Seal the lid of a boat's battery bay against hose jets and breaking waves. The lid comes off daily on hire, outdoors and in salt water, and five latches pull it down. The seal lies on a flat rim that runs from 10.2 to 26 mm inside the lid's outline. From the middle of the lid's aft edge, that outline has half-widths of 182 mm at 0, 176 at 140 ahead and 46 at 300 ahead, with corner radii of 45, 120 and 80. A stiffener under the lid begins 25 mm inside the outline. Shut, the gap between rim and lid is 7.4 mm, but both are formed plastic and it may open to about 9 mm in places. We need 150 a year.

The gap varies by more than a millimetre and a half, and five latches can't press hard along the whole rim. That rules out solid rubber, so I use soft closed-cell EPDM foam, 12 mm thick. Open-cell foam would let water through at this squeeze. At the nominal 7.4 mm gap it is squeezed by 38%, and where the gap opens to 9 mm it still has 25%.

The ring is also 12 mm wide, so the section is square and won't fold over. It lies from 11 to 23 mm inside the lid's outline. That keeps it on the flat of the rim, off the rounded outer edge, with 3 mm to spare at the inner edge. It also leaves 2 mm to the stiffener.

It follows the lid's rounded corners in one closed line. A steel-rule die cuts it from roll foam, which costs little at 150 a year. Foam this soft and thick gives way under the blade, so the cut edges come out slightly hollow. That does no harm, since it seals on its two flat faces.

CAD program (FreeCAD, mm):

```python
"""Hatch gasket. The middle of the lid's aft edge is at x = 0, y = 600, with +y ahead; z = 0 is the face on the rim."""

import math

import FreeCAD as App
import Part
from FreeCAD import Vector

HATCH_LINE = [(182, 600, 45), (176, 740, 120), (46, 900, 80)]  # x, y and radius of its corners
SEAL_OUT, SEAL_IN, SEAL_T = 11, 23, 12  # inside the hatch's outline


def hatch_outline(inset=0):
    corners = HATCH_LINE + [(-x, y, radius) for x, y, radius in HATCH_LINE[::-1]]
    points = [Vector(x, y, 0) for x, y, _ in corners]
    arcs = []
    for i, (_, _, radius) in enumerate(corners):
        corner = points[i]
        back = (points[i - 1] - corner).normalize()
        ahead = (points[(i + 1) % len(points)] - corner).normalize()
        inward = (back + ahead).normalize()
        half = back.getAngle(ahead) / 2
        center = corner + inward * (radius / math.sin(half))
        tangent = radius / math.tan(half)
        # the inset arc keeps its centre and loses the inset from its radius
        scale = (radius - inset) / radius
        start = center + (corner + back * tangent - center) * scale
        middle = center - inward * (radius - inset)
        end = center + (corner + ahead * tangent - center) * scale
        arcs.append((start, middle, end))

    edges = []
    for i, (start, middle, end) in enumerate(arcs):
        edges.append(Part.Arc(start, middle, end).toShape())
        edges.append(Part.LineSegment(end, arcs[(i + 1) % len(arcs)][0]).toShape())
    return Part.Face(Part.Wire(edges))


gasket = hatch_outline(SEAL_OUT).extrude(Vector(0, 0, SEAL_T))
gasket = gasket.cut(hatch_outline(SEAL_IN).extrude(Vector(0, 0, SEAL_T)))

result = gasket
Part.show(result)
```
